- Joins two legs under the long side of a dining table, carries the top's edge and stops the frame racking. 240 a year; one pattern must fit either side.
- Datum: mid-length, at the top's underside.
- Legs: faces 1,195 mm apart. Each has a mortise 10.2 thick and 41 deep for a tenon 20 to 102 mm down, with an 11 mm deep haunch groove above. Two 10 mm pegs, 20 mm in from the leg's face, 35 and 87 mm down.
- Cross rails at ±200 mm: 25 thick, 100 high, lower corners rounded 5, dropped in from above; their ends reach 7.5 mm past the apron's inner face.
- Drawer runner on the inner face: 4 mm screws at 265 and 545 mm from the middle, 89 mm down, reaching 20 mm in.
- Top fixings at 0 and ±405 mm: tongues 40 wide, bearing up 9.9 mm below the top, 7 mm in, moving 5 mm either way.
- Loads: 1,000 N down at mid-span; 49 Nm at each end.
- Chair users' thighs pass below.

Thigh room calls for a shallow rail and the load for a deep one. Oak 115 mm deep and 25 mm thick settles it: 1,000 x 1,195 / 4 = 299 Nm gives about 6 MPa at the middle slot, against some 90 MPa at breaking.

The tenons are 10 mm thick, 82 mm high and 40 mm long. If the section at the peg holes took the whole 49 Nm, it would see about 6 MPa. The haunch above keeps the apron from twisting without opening the leg's top to full depth.

The board is sawn, then routed. Housings 8 mm deep stop 100 mm down, so the cross rails sit on wood. The fixing slots are 12 mm deep and 60 mm long overall, leaving the tongues room to slide. Runner pilots are 21 mm deep and don't break through the outer face. They are drilled towards both ends, so the same apron fits left or right. A bead with a 3 mm quirk finishes the lower outer edge.

CAD program (CadQuery, mm):

```python
"""Long apron."""

import math

import cadquery as cq

SIDES = (-1, 1)
HEIGHT = 760
TOP_T = 45
LEG_X, LEG_Y, LEG_H = 285, 635, HEIGHT - TOP_T
BLOCK = 75
END_SPAN, SIDE_SPAN = 2 * LEG_X - BLOCK, 2 * LEG_Y - BLOCK
APRON_H, APRON_SETBACK = 115, 7.5
APRON_T = 25
APRON_OFFSET = BLOCK / 2 - APRON_SETBACK - APRON_T / 2
INSIDE_X = LEG_X + APRON_OFFSET - APRON_T / 2
MOULD_H = 12
MOULD_R = 8
QUIRK = 3
RAIL, RAIL_DROP = BLOCK - 2 * APRON_SETBACK, 133  # square drawer rail, and how far its centre lies below the top's underside
KICKER_W = 50
CROSS_Y, CROSS_H, HOUSING = 200, 100, 8
END_PLAY = 1  # of cross rails, kicker and runners in the glued-up frame
FIT, MORTISE_R = 0.2, 5
TENON_T, TENON_L = 10, 40
APRON_TENON_H = 82
HAUNCH_H, HAUNCH_L = 20, 10
APRON_TENON_DROP = HAUNCH_H + APRON_TENON_H / 2
PEG_D = 10
PEG_INSET = 20
APRON_PEG_DROPS = (35, 87)
RUNNER_SCREW = (4, 60)
PILOT = 0.7
TIP_ROOM = 1
DRAWER_Z = LEG_H - RAIL_DROP + RAIL / 2
RUNNER_H = 40
RUNNER_SCREW_YS = (-140, 140)
RUNNER_SINK = 2.5
GUIDE_W, LEDGE_H = INSIDE_X - END_SPAN / 2, DRAWER_Z - (LEG_H - APRON_H)
RUNNER_L = SIDE_SPAN / 2 - CROSS_Y - APRON_T / 2 - END_PLAY
RUNNER_Y, RUNNER_SCREW_Z = (RUNNER_L + END_PLAY - SIDE_SPAN) / 2, (LEDGE_H + RUNNER_H) / 2
RUNNER_PILOTS = [(end * RUNNER_Y + y, RUNNER_SCREW_Z - APRON_H) for end in SIDES for y in RUNNER_SCREW_YS]
RUNNER_PILOT_DEPTH = RUNNER_SCREW[1] + RUNNER_SINK - GUIDE_W + TIP_ROOM
SLOT_DROP, SLOT_DEPTH = 15, 12
SIDE_SLOTS = (RUNNER_Y, 0, -RUNNER_Y)


def inner_face():
    """Workplane on a rail's +y face, its normal pointing into the wood."""
    return cq.Workplane("XZ", origin=(0, APRON_T / 2, 0))


def button_slots(xs):
    """Slots in a rail's +y face."""
    slot = cq.Sketch().rect(KICKER_W + 2 * MORTISE_R, TENON_T + FIT).vertices().fillet(MORTISE_R)
    return inner_face().pushPoints([(x, -SLOT_DROP) for x in xs]).placeSketch(slot).extrude(SLOT_DEPTH)


def apron(span, slots):
    """Along x, top edge at z = 0, moulded face to -y."""
    face_y, edge_z = -APRON_T / 2, -APRON_H
    bead = MOULD_R * (1 - math.sqrt(0.5))
    rail = (
        cq.Workplane("YZ")
        .moveTo(face_y, 0)
        .lineTo(APRON_T / 2, 0)
        .lineTo(APRON_T / 2, edge_z)
        .lineTo(face_y + MOULD_R, edge_z)
        .threePointArc((face_y + bead, edge_z + bead), (face_y, edge_z + MOULD_R))
        .lineTo(face_y, edge_z + MOULD_H - QUIRK)
        .lineTo(face_y + QUIRK, edge_z + MOULD_H)
        .lineTo(face_y, edge_z + MOULD_H)
        .close()
        .extrude(span / 2, both=True)
    )
    haunch = cq.Workplane("XY").box(span + 2 * HAUNCH_L, TENON_T, HAUNCH_H).translate((0, 0, -HAUNCH_H / 2))
    tenon = cq.Workplane("XY").box(span + 2 * TENON_L, TENON_T, APRON_TENON_H).translate((0, 0, -APRON_TENON_DROP))
    pegs = (
        cq.Workplane("XZ")
        .pushPoints([(end * (span / 2 + PEG_INSET), -drop) for end in SIDES for drop in APRON_PEG_DROPS])
        .circle(PEG_D / 2)
        .extrude(APRON_T, both=True)
    )
    return rail.union(haunch).union(tenon).cut(pegs).cut(button_slots(slots))


rail = apron(SIDE_SPAN, SIDE_SLOTS)

# stopped housings seat the cross rails
housing = cq.Sketch().rect(APRON_T + FIT, 2 * CROSS_H).vertices().fillet(MORTISE_R)
rail = rail.cut(
    inner_face().pushPoints([(end * CROSS_Y, 0) for end in SIDES]).placeSketch(housing).extrude(HOUSING)
)

# runner pilots at both ends let one apron serve on either side
rail = rail.cut(
    inner_face().pushPoints(RUNNER_PILOTS).circle(PILOT * RUNNER_SCREW[0] / 2).extrude(RUNNER_PILOT_DEPTH)
)

result = rail
```
